This is the lid of a small suction fan in a robot vacuum cleaner; it closes the spiral housing and lets air in at the middle, with no leak that would cost suction. From the impeller's axis and the housing's rim, the room inside is a half circle of radius 37.5 about (-4, 0) in front, one of 32 about (1.5, 0) behind, and an outlet from x -41.5 to -22 that ends at y -26, all within ABS walls 1.6 mm thick. The impeller, 56 mm across with a 24 mm eye, turns at 13,000 rpm and comes within 0.6 of the rim's plane; a foam ring, 27 by 36 mm and 3 thick, has to seal the cover to a duct 3.6 above the rim, and 50,000 fans are built a year.

The pressure is slight: at 870 Pa, about 3,800 mm² of cover carry 3 N. A flat ABS plate of 1.6 mm is enough. It leaves 2 mm below the duct, so the 3 mm foam ring is squeezed by a third.

ABS also suits the joint. The housing is ABS, and the two are welded by ultrasound all round, which is tight and needs no screws. The price is that the fan can't be opened again. A plate that lay flat on the rim would melt unevenly, and the patchy weld could leak. So a pointed ridge underneath, 0.4 high and 0.5 wide, runs along the middle of the housing's walls and melts first.

The plate follows the outside of the housing's walls. A lip underneath, 1.1 mm thick and 1.2 deep, fits inside them with 0.1 of play and centres the cover for welding; 0.8 of it is already inside when the ridge touches the rim. It stays about 4 mm clear of the impeller, and it stops 14 mm behind the axis, so the last 12 mm of the outlet have a smooth roof. Cut short like this, the lip doesn't keep the cover from turning anticlockwise, seen from above, so the welding nest has to hold the plate flush with the walls at the outlet.

The inlet is 26 mm across, 2 more than the impeller's eye, so the cover's edge doesn't shade it.

CAD program (build123d, mm):

```python
"""Volute cover."""

from functools import cache
from build123d import *

THIN = 1.6
R = 150
FAN_EYE = 26
OUTLET = (-41.5, -22, -26)
RIDGE_H, RIDGE_W = 0.4, 0.5  # the ridge that melts first in the weld


def rect(w, l, r=0, at=(0, 0), turn=0):
    with BuildSketch() as sketch:
        with Locations(at):
            RectangleRounded(w, l, r, rotation=turn) if r else Rectangle(w, l, rotation=turn)
    return sketch.sketch


def span(x0, x1, y0, y1, r=0):
    return rect(abs(x1 - x0), abs(y1 - y0), r, ((x0 + x1) / 2, (y0 + y1) / 2))


def disc(d, at=(0, 0)):
    with BuildSketch() as sketch:
        with Locations(at):
            Circle(d / 2)
    return sketch.sketch


def spiral(grow):
    """The volute's room: two half circles and the outlet."""
    x0, x1, end = OUTLET
    with BuildSketch() as room:
        add(disc(2 * (32 + grow), (1.5, 0)) & span(-R, R, -R, 0))
        add(disc(2 * (37.5 + grow), (-4, 0)) & span(-R, R, 0, R))
        add(span(x0 - grow, x1 + grow, end - (grow < THIN) * 4, 0))
    return room.sketch


def ridge(x, y=0):
    """The pointed ridge, cut across where the middle of a wall passes (x, y); its root is sunk in the plate."""
    with BuildSketch(Plane((x, y, 0), x_dir=(1, 0, 0), z_dir=(0, 1, 0))) as section:
        Polygon((-RIDGE_W, -RIDGE_H), (RIDGE_W, -RIDGE_H), (0, RIDGE_H), align=None)
    return section.sketch


@cache
def make_volute_cover():
    x0, x1, end = OUTLET
    mid = THIN / 2
    with BuildPart() as cover:
        extrude(spiral(THIN), THIN)
        extrude((spiral(-0.1) - spiral(-1.2)) & span(-R, R, -14, R), -1.2)
        Hole(FAN_EYE / 2, 5)
        # the ridge follows the two half circles, which meet at x 33.5, and both walls of the outlet
        revolve(ridge(33.5 + mid), Axis((-4, 0, 0), (0, 0, 1)), revolution_arc=180)
        revolve(ridge(33.5 + mid), Axis((1.5, 0, 0), (0, 0, -1)), revolution_arc=134)
        extrude(ridge(x0 - mid, end), -end, dir=(0, 1, 0))
        extrude(ridge(x1 + mid, end), 2, dir=(0, 1, 0))
    return cover.part


result = make_volute_cover()
```
